- In a 250 V snap-action block, passes a plunger's stroke to two snap springs.
- Datum: plunger axis; y 0 midway between the fixed contacts, +y toward the plunger.
- Plunger: presses at y 23.5 and moves 2.4 toward -y.
- Guides: passages 3.15 wide and high, round below, in walls at y 11.1 to 12.3 and 19.8 to 21. They are open above until the lid closes them, so the part is laid in from above.
- Reset spring: bore 3.7, outside 4.6, between the first wall and y 18.5; up to 6.4 N.
- Snap springs: bore 1.9, up to 3.9 N each. Inner ends on this part at (±1.1, 9.7), outer ends at (±5.7, 8.4). They tilt up to 19° either way.
- The part must not roll about its axis. Floor 2.4 below the axis; screw pillars from x ±4.5 beside the reset spring.
- A moving bar comes to y 5.6.
- 750,000 strokes; 200,000 a year.

The rod lies among live parts and slides dry, so it is moulded in flame-retardant nylon. The mould parts through the axis and both spring pegs, so nothing is undercut.

- A 3 mm round shank runs in the guides with 0.15 mm of play.
- The inner end is a flat head with a ridge and a tapered peg on each side. The faces fall away from the ridge by at least 0.5 in 1.4 mm, or about 20°, so a snap spring can rock through its 19° without bending over an edge.
- The head's tip is at y 8.6. At full stroke it is at 6.2, 0.6 mm clear of the bar.
- A collar at y 18.5 takes the reset spring. It is 8.2 mm wide and runs 0.1 mm above the floor, so the rod can roll by no more than about 3°, even with the play in its guides. It clears the screw pillars by 0.4 mm.

The model, in CadQuery:

```python
"""Push rod."""

import cadquery as cq

CARRIER_H = 4.6
ROD_D, ROD_END, COLLAR_Y, COLLAR_W, COLLAR_T = 3, 23.5, 18.5, 8.2, 1
TRIP = 1.3  # stroke to the snap springs' dead centre
YOKE_SEAT = cq.Vector(5.7, 8.4, 0)
ROD_SEAT = cq.Vector(1.1, YOKE_SEAT.y + TRIP, 0)
SEAT_HALF, SEAT_FALL = 1.4, 0.5  # the ridge that a snap spring rocks on


def across(y):
    """The upright plane at y; it faces -y."""
    return cq.Workplane("XZ", origin=(0, y, 0))


def spring_peg():
    cone = cq.Solid.makeCone(1, 0.45, 1.2, cq.Vector(-SEAT_FALL, 0, 0), cq.Vector(1, 0, 0))
    return cq.Workplane(obj=cone)


x, y, neck, tip = ROD_SEAT.x, ROD_SEAT.y, ROD_SEAT.x - SEAT_FALL, ROD_SEAT.y - 1.1
rod = (
    cq.Workplane("XY")
    .polyline([(0, tip), (neck, tip), (x, y), (neck, y + SEAT_HALF), (neck, y + 2), (0, y + 2)])
    .close()
    .extrude(1.35, both=True)
    .union(spring_peg().translate(ROD_SEAT))
    .mirror("YZ", union=True)
)
rod = rod.union(across(ROD_END).circle(ROD_D / 2).extrude(ROD_END - y - 1.6))
# the wide collar runs just above the floor and keeps the rod from rolling
collar = across(COLLAR_Y).rect(COLLAR_W, CARRIER_H).extrude(-COLLAR_T).edges("|Y").fillet(0.3)

result = rod.union(collar).clean()
```
